This is the body of a 12 mm wide, four-line terminal base on a TH35-7.5 rail. X runs along it from the middle, Y forward from the rail's front face, Z across. Eight rising clamps, 4.6 mm across and 4 mm long, have their open floors at X ±38, Y 6.7 and X ±27, Y 22.6, at Z ±2.8. Their M2.5 screws have 4 mm heads, 10.5 to 12 mm above those floors, and take 0.4 Nm. Bars 0.8 mm thick lead to contact springs at X ±9.5 and ±16.5. A 1.2 mm earth stack stands at Z 0, from the rail to Y 11.8. A 45 mm long module sits at Y 12. A latch with 10.2 mm wide wings slides 2.1 mm along X behind Y -1.35; only its spring and the spring's cradle, between X 24 and 31.6, reach forward to Y 0.45. Separate covers close both faces at Z ±5.2. Each carries two 0.5 mm thick copper bridges on its inner face: a short one within X ±12, from Y 3.9 to 7.3, and a long one within X ±18.8, from Y 1.6 to 7.3. A 4.4 mm wide leaf spring lies under the bay's floor, within X ±5.2, from Y 6.2 to 11.2. The body must insulate 180 V DC, resist flame and serve from -40 to +80 °C; 200,000 are needed a year.

The clamps and bars must be laid in from the sides, so I make a middle wall with pockets on both faces. Injection moulding in flame-retardant PA6 suits the shape and the volume. The mould opens across the width, with slides for the front openings and the rear earth slot; most walls have 0.6° of draft.

The wall is 0.8 mm between clamps. Around the earth stack it grows to 2.8 mm, which leaves 0.6 mm on each side of a 1.6 mm slot. Clamp pockets are 4.3 mm long, so a cage cannot turn: 0.4 Nm over 4 mm is about 100 N on their walls. A 1 mm collar, 0.1 mm below each screw head, catches the head if the screwdriver's thrust pushes the bar down, and a 3.2 mm well above keeps the 4 mm head captive.

The rail recess is 35.4 mm long, with a fixed hook that reaches in 1.7 mm. A TH35 rail may be 35 ±0.3 mm wide, and a recess of 35.2 mm would be 0.1 mm too short for the widest. So the hook's root is at X -17.6, but the shoulder opposite stands 0.2 mm further out, at X 17.8. The narrowest rail has 0.7 mm of play, and the hook still reaches 1 mm behind its lip. Each face has eleven 1.8 mm holes and five studs for its cover. Four of the five end as heat-staked studs, with 2 mm heads on 1.3 mm shanks. The mould could not release such heads, nor would they pass the cover's 1.4 mm holes, so I mould plain 1.3 mm pins, which are melted into the cover's countersinks once it is on. Shank and head take 1.36 mm³ within the 0.8 mm cover, or 1.02 mm of pin, so the pins rise 1.05 mm above Z ±5.2; the two that pass through the short bridge start 0.5 mm deeper, so they are 1.55 mm high. Cored towers keep the walls even.

The part in CadQuery (millimetres):

```python
"""Carrier."""

import math

import cadquery as cq


def mirrored(half):
    return [*half, *[(-x, *rest) for x, *rest in reversed(half)]]


LENGTH, WIDTH, WALL, DRAFT, PLAY = 90, 12, 0.8, 0.6, 0.1
END, SIDE = LENGTH / 2, WIDTH / 2 - WALL  # the seam between carrier and covers lies at SIDE
FLOOR, STEP, TOP = 12, 20.5, 36
CEILING = FLOOR - WALL
BAY, RISER = 22.7, 34
STEP_ARC = [(END, 17), (41, 19.4), (RISER, STEP)]
SLOPE = [(RISER - 0.3, 33.2), (30, TOP)]
RIB_EDGE = [(BAY, 34), (20.6, 32), (20.4, 17), (19.8, FLOOR)]
RIB_GAP, CORNER_R = 8, 0.5
SEAT_Y, SEAT_H, SEAT_DEEP = 34.5, 1, 0.6  # grooves for the module's catches; full width
SEAM_W, SEAM_DEEP = 0.5, 0.3
HEEL, BACK, BACK_END = 20.7, -5.5, -3
ROW, SLOT_W, SLOT_L, GUIDE_L = 4.2, 1, 6, 10.8
INNER, OUTER = 9.5, 16.5
GUIDE_RIBS, GUIDE_PITCH, FIELD_X, FIELD_DEEP = 6, 1.4, 6, 0.1
EARTH_L, EARTH_W, KEY_X, KEY_L, KEY_W = 5.8, 1.4, -2.6, 1.2, 3.5
SCREW_Z, WELL_D, FUNNEL_D, LIP = 2.8, 3.2, 4.4, 1.2  # the wells pass a 0.5 x 3 screwdriver
THREAD = 2.5
SHANK = 6.8
HEAD_H = 1.5
CAGE_L = 4
CAGE_T = 0.8
CAGE_R = 0.4
GUARD_H = 3.2
GUARD_X = CAGE_L / 2 + CAGE_R + CAGE_T + PLAY
BAR_T = 0.8
BAR_R = 1
OPENING = 2.9
HEAD_Y = OPENING + BAR_T + SHANK
LIP_Y = HEAD_Y + HEAD_H + 2 * PLAY
LOW, HIGH = (38, 6.7), (27, TOP - LIP - LIP_Y)
POCKET, POCKET_Y, COLLAR, MOUTH = CAGE_L + 3 * PLAY, -CAGE_T - PLAY / 2, 1, 4.4
GUARD_ROOM, ENTRIES = GUARD_X + 2 * PLAY - CAGE_L / 2, [(LOW, END), (HIGH, RISER)]
WEB, SPINE, CELL_CHAMFER = WALL / 2, 1.4, 0.6
TONGUE, SHELF, UNDER = OPENING + BAR_T / 2, 3.1, 1.3
LOWER_KNEE, UPPER_KNEE, JOGGLE, DROP = 20.4, 19.6, 11.6, 23.9  # the slants between them run at 45 degrees
LOWER_PATH = [(LOW[0] + CAGE_L / 2, LOW[1] + TONGUE), (LOWER_KNEE + LOW[1] + TONGUE - UNDER, LOW[1] + TONGUE),
              (LOWER_KNEE, UNDER), (JOGGLE + SHELF - UNDER, UNDER), (JOGGLE, SHELF), (INNER - 2.5, SHELF)]
UPPER_PATH = [(HIGH[0] + CAGE_L / 2, HIGH[1] + TONGUE), (DROP, HIGH[1] + TONGUE),
              (DROP, SHELF + DROP - UPPER_KNEE), (UPPER_KNEE, SHELF), (OUTER - 1.5, SHELF)]
TAIL_Z = 3
BRIDGE_T = 0.5
BRIDGE_H = 1.5
LONG_Y = 1.6
RIB = 0.6
RIB_Y = 1.2
FENCE_H = 1.6
SHORT_Y = LONG_Y + BRIDGE_H + 2 * PLAY + RIB
PAD_Y = SHELF - BAR_T / 2
SHORT_TOP = 7.3
SLIDE_Y = 8.3
FENCE_ROOM = [(12.4, WALL), (14.2, PAD_Y - PLAY), (14.2, SHORT_TOP + PLAY), (12.4, SHORT_TOP + PLAY), (12.4, SHORT_Y)]
SILL = 6.2
RAIL, RAIL_SLOT, REACH, FOOT_W, LEAD = 35.2 / 2, 1.25, 1.7, 7, 0.3
HOOK = [(-HEEL - WEB, WEB), (-HEEL - WEB, -4.6), (-RAIL, -4.6), (REACH - RAIL, -2.9), (REACH - RAIL, -RAIL_SLOT - LEAD),
        (REACH - RAIL - LEAD, -RAIL_SLOT), (-RAIL, -RAIL_SLOT), (-RAIL, WEB)]
EARTH_SEAT = 5.4
HUB_Y = 2.7
ARM_END = 15.7
CLAW_END = -19.2
FORK = 1.9
TANG_X = 3.9
TANG_W = 1.8
LOCK_L = 1.5
WING_T = 1.2
COIL_D = 3
COIL_FITTED = 6.4
CRADLE_X = 24
CRADLE_WALL = 1.2
LATCH_Y, CHANNEL_Y = -RAIL_SLOT - PLAY, PLAY - RAIL_SLOT
WING_Y, COIL_X = LATCH_Y - WING_T, CRADLE_X + CRADLE_WALL
COIL_TOP = WING_Y + COIL_D + 2 * PLAY
COIL_END = COIL_X + COIL_FITTED
CHANNEL = [(RAIL - 1, CHANNEL_Y), (RAIL - 1, BACK - 1), (END + 1, BACK - 1), (END + 1, 5.2),
           (38.5, 0.5), (38.5, CHANNEL_Y), (COIL_END, CHANNEL_Y), (COIL_END, COIL_TOP), (CRADLE_X, COIL_TOP), (CRADLE_X, CHANNEL_Y)]
# The shoulder opposite the hook stands 0.2 further out, for rails up to 35.3 wide
SHOULDERS = [[(e * x, WEB), (e * x, CHANNEL_Y + LEAD), (e * (x + LEAD), CHANNEL_Y), (e * (HEEL + WEB), CHANNEL_Y), (e * (HEEL + WEB), WEB)]
             for e, x in ((1, RAIL + 2 * PLAY), (-1, RAIL))]
STAY_X, STAY_Y = 22.4, -0.1  # a stud by the latch and a peg by the hook hold each cover against the contacts' thrust
STUDS = [(-33, -0.3), (-5.3, 5.2), (5.3, 5.2), (STAY_X, STAY_Y), (33, -0.1)]
STUD_D = 1.3
STUD_L = 1.05  # enough to fill the cover's countersink when melted flush
PEGS = [(e * x, y) for e in (1, -1) for x, y in [(21.4, 8.8), (31.5, 28.5), (31.5, 31.8), (42.5, 12.4), (42.5, 15.8)]] + [(-STAY_X, STAY_Y)]
PEG_D = 1.8
TIE_X, TIE_Y, TIE_L, TIE_W = 23.8, 30.5, 6, 0.7
SNAP_X = 27.4
SNAP_Y = {-1: 13.5, 1: 17.5}
SNAP_W = 2.6
SNAP_T = 0.7
TOWER_CORE = [(25.3, 8), (28.6, 11.3), (33.1, 11.3), (33.1, 20.9), (31.3, 20.9), (31.3, 18.5), (28.2, 18.5), (28.2, 20.9), (25.3, 20.9)]
FOOT_CORES = [[(23.9, 1.5), (33.4, 1.5), (33.4, 8.7), (29.7, 8.7), (23.9, 2.9)],
              [(34.4, -0.1), (37.7, -0.1), (37.7, 0.9), (39.2, 1.9), (39.2, 5), (34.4, 5)],
              [(-21.8, -4.3), (-21.8, -1.8), (-24.1, -1.8), (-24.1, 3.1), (-29.7, 8.7), (-33, 8.7), (-33, 1.4), (-32.2, 0.6), (-32.2, -3.4)],
              [(-33.8, -3.2), (-33.8, 5), (-39.2, 5), (-39.2, 2.6), (-42.3, 2.6), (-42.3, 5), (-44.1, 5), (-44.1, -2.2)]]
BAY_CORE, CELL_CORE = [(5.6, WALL), (5.6, 3.2), (4, 3.6), (4, 5.5)], (8.7, 4.4, WALL, 1.8)


def front(y):
    """A workplane that looks out of the carrier's front."""
    return cq.Workplane(cq.Plane(origin=(0, y, 0), xDir=(1, 0, 0), normal=(0, 1, 0)))


def rounded(outline, r):
    return [(x, y, r) for x, y in outline]


def paired(solids):
    return [*solids, *[solid.mirror("YZ") for solid in solids]]


def rect(x, length, y0, y1):
    return [(x - length / 2, y0), (x + length / 2, y0), (x + length / 2, y1), (x - length / 2, y1)]


def band(path, t, r):
    """The edge view of a strip, bent along its middle line with inside radius r."""
    points = [cq.Vector(*point) for point in path]
    legs = [(b - a).normalized() for a, b in zip(points, points[1:])]
    left, right = [], []
    for point, behind, ahead in zip(points, legs[:1] + legs, legs + legs[-1:]):
        out = cq.Vector(-behind.y - ahead.y, behind.x + ahead.x) * (t / 2 / (1 + behind.dot(ahead)))
        bend = behind.cross(ahead).z
        inside, outside = (r, r + t) if bend else (0, 0)
        left.append((point.x + out.x, point.y + out.y, inside if bend > 0 else outside))
        right.append((point.x - out.x, point.y - out.y, outside if bend > 0 else inside))
    return left + right[::-1]


def corners(outline, inset, z):
    """Start, end, centre and radius of each corner's rounding, with the outline moved inward."""
    found = []
    for (x0, y0, *_), (x, y, *radius), (x1, y1, *_) in zip(outline[-1:] + outline[:-1], outline, outline[1:] + outline[:1]):
        corner = cq.Vector(x, y, z)
        behind = (corner - cq.Vector(x0, y0, z)).normalized()
        ahead = (cq.Vector(x1, y1, z) - corner).normalized()
        spread = 1 + behind.dot(ahead)
        bend = behind.cross(ahead).z
        side = 1 if bend > 0 else -1
        corner = corner + cq.Vector(-behind.y - ahead.y, behind.x + ahead.x) * (inset / spread)
        r = radius[0] - side * inset if radius and radius[0] else 0
        reach = r * abs(bend) / spread
        start, stop = corner - behind * reach, corner + ahead * reach
        found.append((start, stop, start + cq.Vector(-behind.y, behind.x) * (side * r), r))
    return found


def drafted(outlines, wide, narrow):
    """Prisms that have the outlines' size at one height and narrow toward the other.

    A corner is (x, y) or (x, y, radius).
    """
    solids = []
    heights = sorted((wide, narrow))
    up = cq.Vector(0, 0, 1)
    for outline in outlines:
        if sum(a[0] * b[1] - b[0] * a[1] for a, b in zip(outline, outline[1:] + outline[:1])) < 0:
            outline = outline[::-1]
        low, high = [corners(outline, abs(z - wide) * math.tan(math.radians(DRAFT)), z) for z in heights]
        faces = []
        for level in (low, high):
            edges = []
            for (start, stop, centre, r), (following, *_) in zip(level, level[1:] + level[:1]):
                if r:
                    middle = centre + ((start + stop) * 0.5 - centre).normalized() * r
                    edges.append(cq.Edge.makeThreePointArc(start, middle, stop))
                if (following - stop).Length > 1e-6:
                    edges.append(cq.Edge.makeLine(stop, following))
            faces.append(cq.Face.makeFromWires(cq.Wire.assembleEdges(edges)))
        for i in range(len(low)):
            (start, stop, centre, r), (_, high_stop, _, high_r) = low[i - 1], high[i - 1]
            if r:
                first, last = start - centre, stop - centre
                turn = math.degrees(first.getAngle(last))
                if first.cross(last).z < 0:
                    first = last
                cone = cq.Solid.makeCone(r, high_r, heights[1] - heights[0], centre, up, turn)
                cone = cone.rotate(centre, centre + up, math.degrees(math.atan2(first.y, first.x)))
                faces += [face for face in cone.Faces() if face.geomType() == "CONE"]
            if (low[i][0] - stop).Length > 1e-6:
                wall = cq.Wire.makePolygon([stop, low[i][0], high[i][0], high_stop], close=True)
                faces.append(cq.Face.makeFromWires(wall))
        solids.append(cq.Solid.makeSolid(cq.Shell.makeShell(faces)))
    return solids


def carrier_body():
    """One half of the body: a plank, and at each end a wing under the step's arc and a tower."""
    arc = cq.Edge.makeThreePointArc(*[cq.Vector(*point) for point in STEP_ARC])
    centre, r = arc.arcCenter(), arc.radius()
    # the arc and the rounding of its outer corner meet at this angle and share a tangent there
    meet = math.acos((END - CORNER_R - centre.x) / (r - CORNER_R))
    wing = [(HEEL, BACK), (END, BACK_END, CORNER_R),
            (END, centre.y + (r - (END - centre.x) * math.cos(meet)) / math.sin(meet), CORNER_R),
            (centre.x - r, centre.y + r * (1 + math.cos(meet)) / math.sin(meet), r),
            (centre.x - r, WALL), (HEEL, WALL)]
    # the tower's sides run on into the wing and the plank
    outer, inner = [(2 * x1 - x0, 2 * y1 - y0) for (x0, y0), (x1, y1) in ((SLOPE[0], STEP_ARC[-1]), RIB_EDGE[-2:])]
    tower = [outer, *SLOPE, (BAY, TOP, CORNER_R), *RIB_EDGE[:-1], inner]
    body = cq.Workplane(obj=drafted([rect(0, 2 * BAY, 0, FLOOR)], 0, SIDE)[0])
    for part in paired(drafted([wing, tower], 0, SIDE)):
        body = body.union(part)
    return body


def front_openings():
    """What is sunk into the carrier from the front."""
    cuts = []
    for side in (1, -1):
        recess = drafted([rect(side * (BAY + FIELD_X) / 2, BAY - FIELD_X, -RIB_GAP / 2, RIB_GAP / 2)], SEAT_Y, FLOOR - FIELD_DEEP)[0]
        cuts.append(recess.rotate((0, 0, 0), (1, 0, 0), -90))
        for x, y in (LOW, HIGH):  # screw wells, narrower than the heads
            for z in (SCREW_Z, -SCREW_Z):
                cuts.append(cq.Solid.makeCylinder(WELL_D / 2, LIP, cq.Vector(side * x, y + LIP_Y - LIP / 2, z), cq.Vector(0, 1, 0)))
                cuts.append(cq.Solid.makeCone(WELL_D / 2, FUNNEL_D - WELL_D / 2, FUNNEL_D - WELL_D,
                                              cq.Vector(side * x, y + LIP_Y + LIP / 2, z), cq.Vector(0, 1, 0)))
        # grooves between the poles
        arc = [(side * (x + PLAY), y - SEAM_DEEP) for x, y in STEP_ARC]
        cuts.append(cq.Workplane("XY").moveTo(*arc[0]).threePointArc(arc[1], arc[2])
                    .lineTo(side * (RISER + PLAY), STEP + 1).lineTo(side * (END + PLAY), STEP + 1).close()
                    .extrude(SEAM_W / 2, both=True))
        cuts.append(cq.Workplane("XY").polyline(rect(side * BAY, 2 * (SLOPE[1][0] - BAY - WEB), TOP - SEAM_DEEP, TOP + 1)).close()
                    .extrude(SEAM_W / 2, both=True))
        cuts.append(front(FLOOR).pushPoints([(side * x, z) for x in (INNER, OUTER) for z in (ROW, -ROW)])
                    .rect(SLOT_L - 2 * PLAY, SLOT_W).extrude(WALL + PLAY, both=True))
    cuts.append(
        front(FLOOR)
        .rarray(1, 2 * ROW, 1, 2).rect(GUIDE_L - 2 * PLAY, SLOT_W).extrude(WALL + PLAY, both=True)
        # notches leave ribs that guide the boards
        .rarray(GUIDE_PITCH, 2 * ROW - SLOT_W, GUIDE_RIBS + 1, 2).rect(GUIDE_PITCH / 2, 3 * PLAY).extrude(WALL + PLAY, both=True)
        .pushPoints([(0, 0)]).rect(EARTH_L, EARTH_W).extrude(WALL + PLAY, both=True)
        .pushPoints([(KEY_X, 0)]).rect(KEY_L, KEY_W).extrude(WALL + PLAY, both=True)
    )
    return cuts


def earth_slot():
    """Open to the rear, through the hook; the wall beside the fork and the slot's roof make the tang's pocket."""
    left, right, rear = CLAW_END - 3 * PLAY, ARM_END + 2 * PLAY, HOOK[1][1]
    rooms = [(left, right, HUB_Y + 2 * PLAY), (left, 0, EARTH_SEAT), (-FORK - 2 * PLAY, FORK + 2 * PLAY, SILL + PLAY)]
    slot = cq.Workplane("XY")
    for outline in [*[rect((a + b) / 2, b - a, rear, y) for a, b, y in rooms], rect(TANG_X, TANG_W, rear, EARTH_SEAT)]:
        slot = slot.union(cq.Workplane("XY").polyline(outline).close().extrude(SIDE, both=True))
    blade = drafted([rect((left + right) / 2, right - left, -EARTH_W / 2 - PLAY, EARTH_W / 2 + PLAY)], rear, SILL + 1)[0]
    return slot.intersect(blade.rotate((0, 0, 0), (1, 0, 0), -90))


def pole_pockets():
    """The rooms of the two clamps, bars and contact springs at one end of one face."""
    deep, shallow = [], []
    for x, y in (LOW, HIGH):  # a collar between cage and head takes the screwdriver's thrust
        deep += [rect(x, POCKET, y + POCKET_Y, y + HEAD_Y - PLAY - COLLAR), rect(x, POCKET, y + HEAD_Y - PLAY, y + LIP_Y)]
        shallow += [rect(x, THREAD + 2 * PLAY, y + HEAD_Y - 2 * COLLAR, y + HEAD_Y + WALL),
                    rect(x + (CAGE_L + GUARD_ROOM) / 2, GUARD_ROOM, y - GUARD_H - PLAY, y + OPENING)]
    y = SHELF - BAR_T / 2 - PLAY
    cell = rect(OUTER, SLOT_L, y, CEILING)
    shallow += [[(cell[0][0], y + CELL_CHAMFER), (cell[0][0] + CELL_CHAMFER, y), *cell[1:]],
                rect(HIGH[0] - POCKET / 2, 2, HIGH[1] + POCKET_Y, HIGH[1] + OPENING)]
    lower, upper = [band(path, BAR_T + 2 * PLAY, BAR_R - PLAY) for path in (LOWER_PATH, UPPER_PATH)]
    # the lower groove opens into the inner cell, whose side meets the groove's last slant
    cell = rect(INNER, SLOT_L, y, CEILING)
    lower[5:8] = [cell[0], cell[3], cell[2], (cell[1][0], lower[7][0] + lower[7][1] - cell[1][0])]
    pockets = [*drafted([*deep, rounded(TOWER_CORE, 0.5)], SIDE, WEB), *drafted([*shallow, lower, upper], SIDE, SPINE),
               *drafted([rect(TIE_X, TIE_W + 2 * PLAY, TIE_Y - TIE_L / 2 - PLAY, TIE_Y + TIE_L / 2 + PLAY)], SIDE, SIDE - WALL - PLAY)]
    for (x, y), face in ENTRIES:  # wire funnels
        sections = []
        for at, high, z in ((x + POCKET / 2 - PLAY, OPENING, SPINE), (face + PLAY, MOUTH, WEB + PLAY)):
            middle, wide = y + OPENING / 2, (high + PLAY) / 2
            narrow = wide - (SIDE + PLAY - z) * math.tan(math.radians(DRAFT))
            sections.append(cq.Wire.makePolygon([cq.Vector(at, middle - narrow, z), cq.Vector(at, middle + narrow, z),
                                                 cq.Vector(at, middle + wide, SIDE + PLAY), cq.Vector(at, middle - wide, SIDE + PLAY)],
                                                close=True))
        pockets.append(cq.Solid.makeLoft(sections, True))
    return pockets


carrier, cuts = carrier_body(), [*front_openings(), earth_slot()]
foot = [*drafted([HOOK], 0, FOOT_W / 2), *drafted(SHOULDERS, 0, SIDE)]
seats = [rect(x, 2 * SEAT_DEEP, SEAT_Y - SEAT_H / 2, SEAT_Y + SEAT_H / 2) for x in (BAY, -BAY)]
notches = [rect(0, 2 * INNER, SHORT_Y - PLAY, SHORT_TOP + PLAY), rect(0, 2 * OUTER + SLOT_L, SLIDE_Y - PLAY, FLOOR + PLAY)]
cores = [mirrored(BAY_CORE), *[rect(e * CELL_CORE[0], *CELL_CORE[1:]) for e in (1, -1)]]
rooms = [*paired(pole_pockets()),
         *drafted([rounded(core, 0.5) for core in FOOT_CORES], SIDE, WEB),
         *drafted([rounded(core, 0.4) for core in cores], SIDE, SPINE),
         *drafted([CHANNEL, rect(0, GUIDE_L, SILL - PLAY / 2, CEILING), *seats], SIDE, 0),
         *drafted(notches, SIDE, SIDE - BRIDGE_T), *drafted([mirrored(FENCE_ROOM)], SIDE, SIDE - FENCE_H - PLAY),
         *drafted([rect(0, 2 * OUTER, WALL, LONG_Y)], SIDE, TAIL_Z)]
for part in foot:
    carrier = carrier.union(part)
for room in rooms:
    carrier = carrier.cut(room)
holes = (
    cq.Workplane("XY", origin=(0, 0, SIDE))
    .pushPoints(PEGS).circle(PEG_D / 2).extrude(-SIDE)
    .pushPoints([(0, RIB_Y)]).rect(LOCK_L + 2 * PLAY, RIB + PLAY).extrude(-SIDE)
    .pushPoints([(x, y - SNAP_T) for x in (SNAP_X, -SNAP_X) for y in SNAP_Y.values()])
    .rect(SNAP_W + 4 * PLAY, 2 * SNAP_T).extrude(-SIDE)
)
carrier = carrier.cut(holes)
for x, y in STUDS[:-1]:  # plain as moulded; heat-staked once the covers are on
    carrier = carrier.union(cq.Workplane("XY", origin=(x, y, SIDE)).circle(STUD_D / 2).extrude(STUD_L))
for x, y in STUDS[1:3]:  # these two pass through the short bridge and clamp it
    carrier = carrier.union(cq.Workplane("XY", origin=(x, y, SIDE - WALL)).circle(STUD_D / 2).extrude(WALL))
carrier = carrier.union(cq.Workplane("XY", origin=(*STUDS[-1], SIDE)).circle(STUD_D / 2).extrude(WALL))
carrier = carrier.mirror("XY", union=True)
for cut in cuts:
    carrier = carrier.cut(cut)

result = carrier
```
